- The turning half of a crossed roller bearing; it carries a robot arm's link on its far end.
- All heights are from the near end, z = 0. A standing steel diaphragm lies at z = -0.7.
- Rollers: 40, each 6 mm across and 5.8 mm long with 0.3 mm chamfers, crossed alternately on an 85 mm pitch circle at z = 6. The worst presses with 1 kN.
- The outer ring, of 86 mm bore, is in one piece and has no opening. The rollers go in after the rings are nested.
- A seal lip runs on an 84 mm track between z = 12 and 18.
- Through the middle passes a thin gear, 62.2 mm over its teeth.
- At z = 20 sits a gear ring with a 66.99 mm spigot, 3 mm long. On a 77 mm circle come sixteen M4 bolts (11.25° and every 22.5°), four M3 screws (45° and every 90°) and a dowel, 3 mm across and 2 mm proud, at 22.5°. That joint must hold grease.
- Tilt 243 Nm, torque 157 Nm.
- 1,500 a year.

How the rollers get in decides this ring. With a closed outer ring, they enter from the bore through a radial hole at z = 6. A roller set at 45° measures 7.9 mm over its chamfered corners, so the hole is 8.5 mm, with a lead-in cone. A separate plug closes it. A 3 mm pin hole from the near end crosses the plug, and a 1.6 mm hole from the far end is meant to let the pin be driven out again. That hole is centred 1.2 mm further out than the pin's and ends at z = 14.5, so a plain 1.6 mm drift lands on its floor and never moves the pin. Grinding the drift thinner won't do: 0.005 mm tight, the pin presses on its hole with about 130 N/mm² and takes some 0.12 × 130 × π × 3 × 14 = 2,100 N to move, under which a drift of half the section would buckle. The hole must move 0.5 mm inward, to 36.1 mm from the axis. There it lies wholly over the pin, still 0.3 mm outside the O-ring's step, and a plain hardened 1.5 mm drift passes and bears the 1,200 N/mm².

The steel is 100Cr6 tube, turned, drilled and tapped soft. The race is then induction hardened and ground with the plug pinned in, so the groove runs across it without a step.

The 64.5 mm bore lets the toothed gear pass with 1.15 mm to spare all round. The far end has a 67 mm recess for the spigot and a 0.75 mm deep step for an O-ring. The M4 threads are 7 mm long. The worst placed of those bolts sees 4 × 243 / (0.077 × 16) = 790 N from tilt.

The model, in CadQuery:

```python
"""Inner ring. Z = 0 is the face toward the diaphragm. The rollers go in through the radial hole on +Y."""

import math
import cadquery as cq

EDGE = 0.3  # broken edges
LEAD = 0.5  # lead-in chamfers
M3 = 3
M4 = 4
M5 = 5
TAP_DRILL = {M3: 2.5, M4: 3.3, M5: 4.2}
DOWEL_D = 3
DOWEL_CLEAR = 3.2
DOWEL_SINK = 2.8
GLAND_W = 1.5
GLAND_DEEP = 0.75
SPLINE_ORING = 67
SCREWS = 4  # the M3 screws
OUTPUT_PCD, OUTPUT_BOLTS, OUTPUT_THREAD_L = 77, 16, 7
OUTPUT_BOLT_ANGLE = 180 / OUTPUT_BOLTS
OUTPUT_SCREW_ANGLE = 45  # the M3 screws come through the gear ring, clear of the loading plug
OUTPUT_DOWEL_ANGLE = 22.5
INNER_AT, INNER_W, INNER_D, INNER_BORE = 8, 20, 84, 64.5
RACE_AT, RACE_PCD = 14, 85
RACE_PRELOAD = 0.002  # the race is ground this much smaller than the rollers, so the output neither floats nor rocks
RACE_RELIEF_W, RACE_RELIEF_R = 1.5, 0.5
ROLLER_D = 6
RACE_HALF = (ROLLER_D - RACE_PRELOAD) / math.sqrt(2)  # half the diagonal of the square that the two grooves form
PLUG_D = 8.5
PIN_L, PIN_RADIUS = 14, 35.4  # a solid dowel, as the plug carries rollers; its fit also seals the hole behind it
PIN_DRILL, PIN_DRILL_PAST = DOWEL_D - 0.2, 0.7
DRIFT_D, DRIFT_RADIUS = 1.6, 36.6  # for driving out the pin, clear of the O-ring; the radius must become 36.1 to let a plain drift pass
M3_THREAD_L = 7
DRILL_PAST = 2.5  # tap drill beyond the full thread
SPIGOT_D, SPIGOT_H = 67, 3


def circle_of(pcd, count, angle=0):
    """The (x, y) of evenly spaced holes."""
    turns = [math.radians(angle + 360 * k / count) for k in range(count)]
    return [(pcd / 2 * math.cos(t), pcd / 2 * math.sin(t)) for t in turns]


OUTPUT_BOLT_XY = circle_of(OUTPUT_PCD, OUTPUT_BOLTS, OUTPUT_BOLT_ANGLE)
OUTPUT_SCREW_XY = circle_of(OUTPUT_PCD, SCREWS, OUTPUT_SCREW_ANGLE)
OUTPUT_DOWEL_XY = circle_of(OUTPUT_PCD, 1, OUTPUT_DOWEL_ANGLE)


def holes(places, d, z, depth):
    """Plain holes from the level z, toward +Z or (negative depth) toward -Z."""
    return cq.Workplane("XY", origin=(0, 0, z)).pushPoints(places).circle(d / 2).extrude(depth)


def blind_threads(places, size, z, length):
    """Tapped blind holes from the level z: the thread, and the tap drill beyond it."""
    drill = holes(places, TAP_DRILL[size], z, length + math.copysign(DRILL_PAST, length))
    return holes(places, size, z, length).union(drill)


def race_groove(z):
    """The 90 degree groove with its relief."""
    apex, w = RACE_PCD / 2 - RACE_HALF, RACE_RELIEF_W / 2
    foot = apex + w
    points = [
        (RACE_PCD / 2, z - RACE_HALF),
        (foot, z - w),
        (apex, z - w),
        (apex, z + w),
        (foot, z + w),
        (RACE_PCD / 2, z + RACE_HALF),
    ]
    # foot lies on the 45 degree flank, half the relief's width out from the apex
    points[1] = (apex + RACE_RELIEF_W / 2, z - w)
    profile = cq.Sketch().polygon(points + points[:1]).vertices("<X").fillet(RACE_RELIEF_R)
    return cq.Workplane("XZ").placeSketch(profile).revolve(360, (0, 0, 0), (0, 1, 0))


race = RACE_AT - INNER_AT
inner = (
    cq.Workplane("XY")
    .circle(INNER_D / 2)
    .circle(INNER_BORE / 2)
    .extrude(INNER_W)
    .faces("<Z")
    .edges()
    .chamfer(LEAD)
    .faces(">Z")
    .edges(cq.selectors.RadiusNthSelector(-1))
    .chamfer(LEAD)
    .cut(race_groove(race))
    .cut(holes([(0, 0)], SPIGOT_D, INNER_W, -SPIGOT_H - LEAD))
    .cut(holes([(0, 0)], SPLINE_ORING + 2 * GLAND_W, INNER_W, -GLAND_DEEP))
)
inner = (
    inner.edges("%CIRCLE")
    .filter(lambda e: abs(e.radius() - SPIGOT_D / 2) < 1e-3 and abs(e.Center().z - INNER_W + GLAND_DEEP) < 1e-3)
    .chamfer(EDGE)
)

inner = (
    inner.cut(blind_threads(OUTPUT_BOLT_XY, M4, INNER_W, -OUTPUT_THREAD_L))
    .cut(blind_threads(OUTPUT_SCREW_XY, M3, INNER_W, -M3_THREAD_L))
    .cut(holes(OUTPUT_DOWEL_XY, DOWEL_CLEAR, INNER_W, -DOWEL_SINK))
)

loading_hole = cq.Workplane("XZ", origin=(0, 0, race)).circle(PLUG_D / 2).extrude(-INNER_D)
lead_in = cq.Solid.makeCone(  # lead-in of the loading hole
    PLUG_D / 2 + 2 * LEAD,
    PLUG_D / 2,
    2 * LEAD,
    pnt=cq.Vector(0, INNER_BORE / 2 - LEAD, race),
    dir=cq.Vector(0, 1, 0),
)
inner = inner.cut(loading_hole).cut(cq.Workplane(obj=lead_in))

inner = (
    inner.cut(holes([(0, PIN_RADIUS)], DOWEL_D, 0, PIN_L + LEAD))
    .cut(holes([(0, PIN_RADIUS)], PIN_DRILL, 0, PIN_L + LEAD + PIN_DRILL_PAST))
    .cut(holes([(0, DRIFT_RADIUS)], DRIFT_D, INNER_W, PIN_L + LEAD - INNER_W))
)

result = inner
```
